- Cross-member on which a home exercise cycle stands; one at the front, one at the rear.
- The frame holds it in a cradle 180 mm long at mid-length, with an inner radius of 22.5 mm and a wrap of 170 degrees.
- Two M8 screws enter radially through the cradle, 52 mm either side of the middle. The cradle must seat fully, and nothing can be reached from inside.
- Each end takes a push-on rubber cap, 24 mm deep with a 3 mm end wall, made for a round end of 45 mm.
- The floor contact must reach at least 170 mm either side of the middle; overall width is limited to 500 mm.
- Worst load: 1,300 N, rider and cycle together, on one end as the cycle rocks.
- Dry rooms, with sweat.
- 40,000 a year.

The cradle and caps call for a 45 mm round section, so I use stock S235 tube with a 1.5 mm wall, sawn, drilled and powder-coated. At 384 mm long, with its caps on, it touches the floor to about 190 mm from the middle.

With 1,300 N there, the moment at a screw is 1,300 x 0.138 = 179 N m. Even if the hole lay in the most stressed fibre and the cradle took no share, stress would be about 120 MPa, half of yield.

The screws need threads in a closed tube, so each hole takes an M8 rivet nut with an 11 mm body. Its 12 mm head must not hold the cradle off. The tube's surface falls away 0.8 mm at the head's edge, so a countersink 13.7 mm wide sets the head 0.85 mm deep. Both holes lie on one line, 104 mm apart, and are drilled in one setting.

The part in CadQuery (millimetres):

```python
"""Foot."""

import cadquery as cq

FOOT_D = 45
FOOT_WALL = 1.5
FOOT_LENGTH = 384
FOOT_BOLTS = 104
RIVET_NUT_D = 11
FOOT_SINK = 13.7

tube = (
    cq.Workplane("XY", origin=(0, 0, -FOOT_LENGTH / 2))
    .circle(FOOT_D / 2)
    .circle(FOOT_D / 2 - FOOT_WALL)
    .extrude(FOOT_LENGTH)
)

# The seats of the rivet nuts in the tube's wall.
result = (
    tube.copyWorkplane(cq.Workplane("YZ", origin=(FOOT_D / 2, 0, 0)))
    .rarray(1, FOOT_BOLTS, 1, 2)
    .cskHole(RIVET_NUT_D, FOOT_SINK, 90, depth=5)
)
```
